At each side of a model aircraft's thin-walled centre section, a rib closes the wing root and locates the removable panel. The root section has a 315 mm chord and a flat underside, and is 39.4 mm deep from 19 to 36% of chord; the rib sits inside it in a 3 mm recess, 1.3 mm below the surface. Positions are aft of the leading edge and above the underside. A 26.6 mm joiner sleeve passes at 101 and 17.7 mm, with up to 90 N vertically. An 8 mm pin at 222 and 12 mm takes the wing's twist, about 40 N up or down. A tongue, 45 x 3 mm, enters with its top at 21 mm, centred at 148 mm, with nuts reaching 5 mm below it. An 11 x 5 mm cable socket sits under it at 7.5 mm. Four a year.

The loads lie in the rib's plane, so 3 mm plywood, cut by laser, fills the recess and carries them: 90 N on the sleeve is 1.1 MPa of bearing, and 40 N on the pin 1.7 MPa.

The sleeve's hole is round and close, 26.7 mm, because it places the wing. The pin's hole is a slot, 10 mm along the chord but only 8.2 mm high. The pin then takes the twist without fighting the sleeve over their distance.

The tongue's opening is 45.6 x 8.6 mm, so that the nuts pass with it. Under it the socket is glued in a close window, with 2.6 mm of wood between the two.

The outline lies 1.4 mm inside the section and stops short of the thin trailing edge. A slot of 56 x 18 mm ahead of the sleeve saves weight. Under the sleeve 3 mm of wood remains.

The part in FreeCAD (millimetres):

```python
"""Centre rib. The sketch's x runs forward from the leading edge, so places aft of it are negative; its y runs up from the underside.
ROOT_X, JOINT_X and the x that the functions take are places along the span."""

import math
import FreeCAD as App
import Part
from FreeCAD import Vector

PLY = 3
GLUE = 0.1  # play of a glued slot or hole
ROOT_X = 195
JOINT_X = 1200
ROOT_CHORD, TIP_CHORD, SWEEP, DOWEL_D = 315, 210, 8, 8
REFLEX = 4.6  # height of the trailing edge in % of chord
SECTION = [(100, REFLEX, 0), (84, 5.5, 200), (52, 10.9, 300), (36, 12.5, 200), (19, 12.5, 70), (10, 10.7, 55), (3.4, 7.8, 22),
           (-0.9, 3.8, DOWEL_D / 2), (3.4, 0.9, 12), (12, 0, 90), (68, 0, 30), (86, 1.4, 60), (100, REFLEX, 0)]
TAIL_CUT = 6
JOINER_AT = (-101, 17.7)
SLEEVE_D = 26.6
PIN_AT = (-222, 12)
PIN_D = 8
TONGUE_Y = -148
TONGUE_TOP = 21
TONGUE_W = 45
WING_PLUG_AT = (TONGUE_Y, 7.5)
WING_PLUG = (11, 5, 16, 8, 8)


def station(x):
    """Leading edge and chord at x."""
    share = min(max((x - ROOT_X) / (JOINT_X - ROOT_X), 0), 1)
    return -SWEEP * share, ROOT_CHORD + share * (TIP_CHORD - ROOT_CHORD)


def chord_y(x, percent):
    lead, chord = station(x)
    return lead - percent * chord / 100


def corners(x, cut=TAIL_CUT):
    """The section at x, as corners with their radii."""
    found = [(Vector(chord_y(x, aft), up * station(x)[1] / 100, 0), radius) for aft, up, radius in SECTION]
    for end, near in ((0, 1), (-1, -2)):
        found[end] = (found[end][0] + unit(found[near][0] - found[end][0]) * cut, 0)
    return found


def unit(way):
    return way * (1 / way.Length)


def normal(way):
    return Vector(-way.y, way.x, 0)


def rounded(points, out=0.0):
    """For each corner the three points of its arc, out beyond the section; one point for each end."""
    ways = [unit(b - a) for (a, _), (b, _) in zip(points, points[1:])]
    arcs = []
    for (corner, radius), come, go in zip(points[1:], ways, ways[1:]):
        turn = math.atan2(come.cross(go).z, come.dot(go))
        bulge = -math.copysign(radius, turn)
        centre = corner - come * (radius * math.tan(abs(turn) / 2)) - normal(come) * bulge
        arcs.append([centre + way * (bulge + out) for way in (normal(come), unit(normal(come + go)), normal(go))])
    return [[points[0][0] + normal(ways[0]) * out], *arcs, [points[-1][0] + normal(ways[-1]) * out]]


def path(arcs):
    edges = []
    for arc, after in zip(arcs, arcs[1:] + [None]):
        edges += [Part.Arc(*arc).toShape()] if len(arc) == 3 else []
        edges += [Part.LineSegment(arc[-1], after[0]).toShape()] if after else []
    return edges


def filled(arcs):
    return Part.Face(Part.Wire(path(arcs) + [Part.LineSegment(arcs[-1][-1], arcs[0][0]).toShape()]))


def sheet(face, thickness):
    return face.translated(Vector(0, 0, -thickness / 2)).extrude(Vector(0, 0, thickness))


def centre_rib_outline(out=0.0):
    return filled(rounded(corners(ROOT_X, 20), out - 1.4))


def round_hole(at, diameter):
    return Part.makeCylinder(diameter / 2, 2 * PLY, Vector(at[0], at[1], -PLY))


def square_hole(at, length, width):
    return Part.makeBox(length, width, 2 * PLY, Vector(at[0] - length / 2, at[1] - width / 2, -PLY))


def slot(at, length, width):
    """Slot along x with round ends, length over all."""
    x, y = at
    r = width / 2
    half = length / 2 - r
    a, b = Vector(x - half, y - r, 0), Vector(x + half, y - r, 0)
    c, d = Vector(x + half, y + r, 0), Vector(x - half, y + r, 0)
    outline = Part.Wire([
        Part.LineSegment(a, b).toShape(),
        Part.Arc(b, Vector(x + length / 2, y, 0), c).toShape(),
        Part.LineSegment(c, d).toShape(),
        Part.Arc(d, Vector(x - length / 2, y, 0), a).toShape(),
    ])
    return sheet(Part.Face(outline), 2 * PLY)


tongue_h = PLY + 5.6
holes = [
    round_hole(JOINER_AT, SLEEVE_D + GLUE),
    slot(PIN_AT, PIN_D + 2, PIN_D + 2 * GLUE),  # the pin takes only the twist, so it is free along the chord
    square_hole((TONGUE_Y, TONGUE_TOP + 0.3 - tongue_h / 2), TONGUE_W + 0.6, tongue_h),  # tongue and lock nuts
    square_hole(WING_PLUG_AT, WING_PLUG[0] + GLUE, WING_PLUG[1] + GLUE),
    slot((chord_y(ROOT_X, 16), JOINER_AT[1] + 1), 56, 18),
]

result = sheet(centre_rib_outline(), PLY).cut(holes)
Part.show(result)
```
